On a robot's suspension arm, an extension spring must hook on so that its loop can swivel as the arm swings through up to 46 degrees. Design the piece that it hooks on.

The arm is a flat plate. An M3 screw comes through it and stands 3 mm out of its inner face, which is your datum. The screw should also hold your piece. The spring's axis lies 5.5 mm from that face. Its wire is 1.5 mm thick and its loop is 8 mm inside. The pull reaches 71 N, square to the screw. The hull wall is 27 mm from the datum.

There are sixteen arms in a robot, so we need 4,800 a year. Grit gets in, and nobody will grease it.

A grooved round post, tapped M3, is its own nut and lets the loop swivel. I turn it from 303 stainless, which cuts cleanly and needs no coating that the wire would rub off.

It is 7.5 mm across, so the 8 mm loop slips over it, and 8 mm long. The groove is 2 mm wide for the 1.5 mm wire and is centred 5.5 mm from the arm, in line with the spring. It is cut to 6 mm diameter, and a 1.5 mm rim keeps the loop on.

The pull tips the post with 71 x 5.5 = 390 N mm. Its foot bears at a radius of about 3.5 mm, so the screw sees some 110 N, little for six turns of M3. The thread runs right through, so either end can be tapped from and no chips stay in a blind hole.

CAD program (build123d, mm):

```python
"""Crank post."""

from build123d import *

PLATE = 2
ARM_T = 3
EDGE = 0.3  # chamfer of turned pieces
TRACK_Y = 126
PLATE_OUT = 131  # the outer guide horns run outside it
PLATE_IN = PLATE_OUT - PLATE
ARM_OUT = PLATE_IN - 3  # room for the screw heads behind the plate
ARM_IN = ARM_OUT - ARM_T
WHEEL_GAP = 18  # between the two bearings of a wheel
WHEEL_OUT, WHEEL_IN = TRACK_Y + WHEEL_GAP / 2, TRACK_Y - WHEEL_GAP / 2
BRACKET_IN = 146.5
B688 = (8, 16, 5, 10.6)
THIN_NUT = 2.5  # ISO 4035 M5, at the foot of each rear post
SPACER_D, POST_D, TIE_D, BORE_5, BORE_3 = 11, 10, 8, 5.3, 3.2
COLLAR_FLANGE, COLLAR_SEAT, COLLAR_SEAT_L = 2.5, 7.98, 6.8
POST_L = BRACKET_IN - PLATE_OUT
BUSH_D = 7.94
BUSH_FLANGE_D = 10
BUSH_FLANGE = PLATE_IN - ARM_OUT
BUSH_L = ARM_T + 0.2
SLEEVE_D, SLEEVE_L, SLEEVE_FOOT = 4.5, PLATE_OUT + 1 - ARM_OUT, (7, PLATE_IN - 0.5 - ARM_OUT)
STUB_FLOAT = 0.5  # the sprocket's bearing is free along its stub axle
TOOTH_TIP = 21.7
RING_Y, RING_T = 12, 2  # the two toothed rings, from the middle of the track
HUB_Y = 100
HUB_NECK = 16
HUB_FLANGE = 29
HUB_WAIST = 21
HUB_STEPS = [(HUB_NECK, TRACK_Y - RING_Y - RING_T - HUB_Y), (2 * TOOTH_TIP, TRACK_Y - RING_Y - HUB_Y), (HUB_FLANGE, WHEEL_IN - HUB_Y),
             (HUB_WAIST, WHEEL_OUT - HUB_Y), (HUB_FLANGE, TRACK_Y + RING_Y - HUB_Y), (2 * TOOTH_TIP, TRACK_Y + RING_Y + RING_T - HUB_Y)]
HUB_L = HUB_STEPS[-1][1]
SPRING_Y = 117.5
HOOK_POST_D, HOOK_SEAT, HOOK_GROOVE, HOOK_END = 7.5, 6, 2, SPRING_Y - 2.5  # each hook swivels in the groove of a post


def outline(corners, plane=Plane.XY):
    """A polygon; a third number rounds that corner."""
    with BuildSketch(plane) as sketch:
        area = sum(a[0] * b[1] - a[1] * b[0] for a, b in zip(corners, [*corners[1:], corners[0]]))
        Polygon(*[c[:2] for c in corners[::1 if area > 0 else -1]], align=None)
        for x, y, radius in (c for c in corners if len(c) == 3):
            fillet(sketch.vertices().sort_by_distance((x, y, 0))[0], radius)
    return sketch.sketch


def turned(steps, bore=0):
    """Half section of a turned piece from (diameter, up to z) steps, with chamfered ends."""
    first, last, top = steps[0][0] / 2, steps[-1][0] / 2, steps[-1][1]
    skin = [(first - EDGE, 0), (first, EDGE)]
    for (d, z), (next_d, _) in zip(steps, steps[1:]):
        skin += [(d / 2, z), (next_d / 2, z)]
    return outline([(bore / 2, 0), *skin, (last, top - EDGE), (last - EDGE, top), (bore / 2, top)], Plane.XZ)


STUB_FLANGE = BRACKET_IN - HUB_Y - HUB_L - STUB_FLOAT
SLEEVES = {
    "Axle collar": ([(SPACER_D, COLLAR_FLANGE), (COLLAR_SEAT, COLLAR_FLANGE + COLLAR_SEAT_L)], BORE_5),
    "Pivot bush": ([(BUSH_FLANGE_D, BUSH_FLANGE), (BUSH_D, BUSH_FLANGE + BUSH_L)], BORE_5),
    "Outer wheel spacer": ([(SPACER_D, WHEEL_OUT - ARM_OUT)], BORE_5),
    "Wheel spacer": ([(SPACER_D, ARM_IN - WHEEL_IN)], BORE_5),
    "Outer roller spacer": ([(SPACER_D, WHEEL_OUT - PLATE_OUT)], BORE_5),
    "Roller spacer": ([(SPACER_D, PLATE_IN - WHEEL_IN)], BORE_5),
    "Stub axle": ([(SPACER_D, STUB_FLANGE), (COLLAR_SEAT, STUB_FLANGE + B688[2] + 3 * STUB_FLOAT)], 5),  # tapped M5
    "Crank post": ([(HOOK_POST_D, ARM_IN - HOOK_END)], 3),  # tapped M3
    "Anchor post": ([(HOOK_POST_D, PLATE_IN - HOOK_END)], 3),  # tapped M3
    "Stop sleeve": ([SLEEVE_FOOT, (SLEEVE_D, SLEEVE_L)], BORE_3),
    "Tensioner spacer": ([(POST_D, POST_L)], BORE_5),
    "Bracket standoff": ([(TIE_D, POST_L - THIN_NUT)], 5),  # tapped M5
}
HOOK_RIM = SPRING_Y - HOOK_GROOVE / 2 - HOOK_END  # beyond a post's groove
name = "Crank post"

steps, bore = SLEEVES[name]
with BuildPart() as post:
    revolve(turned(steps, bore), Axis.Z)
    with BuildSketch(Plane.XY.offset(steps[-1][1] - HOOK_RIM)):
        Circle(HOOK_POST_D)
        Circle(HOOK_SEAT / 2, mode=Mode.SUBTRACT)
    extrude(amount=-HOOK_GROOVE, mode=Mode.SUBTRACT)

result = post.part
```
